Design the centre piece of a body-worn belt, the one that ties a hard lumbar housing to the two belt sides. Measure x from the middle and z from the belt line.

- The housing is 210 wide. Four bosses about 8 mm across stand 1.5 mm out of its face at (±32, -12) and (±32, -48.5), and a 78 x 52 plate is screwed on to them over this part.
- Two screw heads, 7.6 across, lie at (±12, -48.5).
- A cable seal with a 16 mm flange sits at (-48, -52).
- Each belt side hooks on to a tape field 62 x 50, from x 41 to 103 and centred at z -16, and may pull with 61 N.
- A cushion 140 wide covers it from z 2 down to -108.
- It lies flat against the housing. One per product, 600 a year.

Everything this piece touches is flat, so it can be a single layer of 1.5 mm fabric, cut flat with all its holes in one stroke. It is 208 mm wide, just inside the housing's ends, and so backs both tape fields fully. It runs from 17.5 mm above the belt line to 111 below, which carries the whole cushion with 3 mm to spare at its foot.

Six 9 mm holes clear the four bosses and the two screw heads. The screws then pull the plate on to solid bosses, and the fabric is trapped under the plate, so it cannot lift off. The bosses are just as high as the fabric is thick, so the plate does not pinch it: a belt side's 61 N comes on the hole edges at the four bosses, about 15 N each, which is little for such fabric. An 18 mm hole leaves 1 mm round the cable seal. The lower corners are cut back at about 45 degrees with a 50 mm radius, as no tape or cushion needs them.

The model, in CadQuery:

```python
"""Back band."""

import math
import cadquery as cq


def sin(a):
    return math.sin(math.radians(a))


def cos(a):
    return math.cos(math.radians(a))


HIP_Z = 346
TUBE_SLOPE, TUBE_REACH = 34, 208  # with HIP_Z, these set the point from which the housing's screw rows are measured
LUMBAR_Y = -177
LUMBAR_Z = 446
LEAN = 8
FACE_AT = (23, 41)  # a point of the flat face that lies on the belt
INLET_AT = (-48, -22)
INLET_FLANGE = (16, 1.2)
SLIDE_Y, SLIDE_Z = -TUBE_REACH * cos(TUBE_SLOPE), HIP_Z + TUBE_REACH * sin(TUBE_SLOPE)
FACE_Y = (LUMBAR_Y + FACE_AT[0] - SLIDE_Y) * cos(LEAN) - (LUMBAR_Z + FACE_AT[1] - SLIDE_Z) * sin(LEAN)
FOOT_ROW = -18.5
SHELL_BOLT = 12
BELT_BOLT = 32
POST_ROW = 18
BAND_T = 1.5
BELT_TOP = 490
BELT_ROW = FOOT_ROW - ((BELT_TOP - SLIDE_Z) + FACE_Y * sin(LEAN)) / cos(LEAN)  # z of the two screw heads and the lower bosses, from the belt line
BAND_RISE = BELT_ROW - FOOT_ROW
BACK_HALF = 104


def both_ways(rows):
    return [(-r[0], *r[1:]) for r in rows[::-1]] + rows


BAND_TOP = 17.5
top = both_ways([(BACK_HALF - 1, BAND_TOP), (BACK_HALF, BAND_TOP - 5)])
bottom = both_ways([(88, -111), (BACK_HALF, -95.5)])
bolts = both_ways([(SHELL_BOLT, BELT_ROW), (BELT_BOLT, BELT_ROW), (BELT_BOLT, POST_ROW + BAND_RISE)])

band = (
    cq.Workplane("XZ")
    .polyline(top + bottom[::-1])
    .close()
    .extrude(BAND_T / 2, both=True)
)
band = band.edges("|Y").edges(">Z").fillet(4)
band = band.edges("|Y").edges("<Z").fillet(50)

bolt_holes = cq.Workplane("XZ").pushPoints(bolts).circle(9 / 2).extrude(BAND_T + 1, both=True)
inlet_hole = (
    cq.Workplane("XZ")
    .center(INLET_AT[0], INLET_AT[1] + BAND_RISE)
    .circle((INLET_FLANGE[0] + 2) / 2)
    .extrude(BAND_T + 1, both=True)
)

result = band.cut(bolt_holes).cut(inlet_hole)
```
